Rain has to be kept out of the joint between a camera housing and its printed rear cover, on a drone rated IP53. Only two M2 screws close the joint, so the seal must be soft.

- The cover has a lip that touches the housing. Within the lip is a flange, 1.4 mm from the housing's flat face once closed.
- The lip's inner edge is a rectangle of 42.4 x 56.4 mm with 13.2 mm corners.
- The flange's inner edge is 38.4 x 52.4 mm with 11.2 mm corners. Screw tubes stand just inside it.
- The seal should stay on the cover when that comes off for service.
- Air up to 40 °C; the housing runs some 30 K warmer.
- 120 a year, plus service spares.

Two small screws can't press a solid rubber ring evenly round a joint this long. Soft closed-cell foam needs little force and lets no water through. Cut from self-adhesive sheet by laser, it needs no tool, and it stays on the cover's flange at service. The foam is silicone: at the housing's 40 + 30 = 70 °C polyethylene foam would take a set and press less and less, and PVC or neoprene foam gives off acid fumes under the laser.

The sheet is 2 mm thick. In the 1.4 mm gap it is squeezed by 0.6 / 2 = 30%, enough to take up the roughness of a printed flange without holding the lip off the housing.

The ring measures 42 x 56 mm outside, 0.2 mm inside the lip all round, so no foam is trapped under it. Its inner edge follows the flange's edge exactly and stays off the screw tubes. That makes it 1.8 mm wide, nearly the full 2 mm of the flange.

The model, in CadQuery:

```python
"""Dome gasket."""

import cadquery as cq

PRINT_FIT = 0.2
HEAD_ROWS = [(13.5, 44, 58, 14), (21, 41.5, 53, 16), (28, 36, 43.5, 15.5), (34, 27, 30, 12), (38, 14, 15, 6.5)]
DOME_LIP = 0.8
DOME_FLANGE = 2.8
DOME_GASKET_T = 2


def head_outline(shrink=0):
    """The head seen from the front."""
    _, w, h, r = HEAD_ROWS[0]
    return cq.Sketch().rect(w - 2 * shrink, h - 2 * shrink).vertices().fillet(r - shrink).reset()


# Soft closed-cell foam, stuck to the dome's flange
opening = cq.Workplane("XY").placeSketch(head_outline(DOME_FLANGE)).extrude(DOME_GASKET_T)
gasket = (
    cq.Workplane("XY")
    .placeSketch(head_outline(DOME_LIP + PRINT_FIT))
    .extrude(DOME_GASKET_T)
    .cut(opening)
)

result = gasket
```
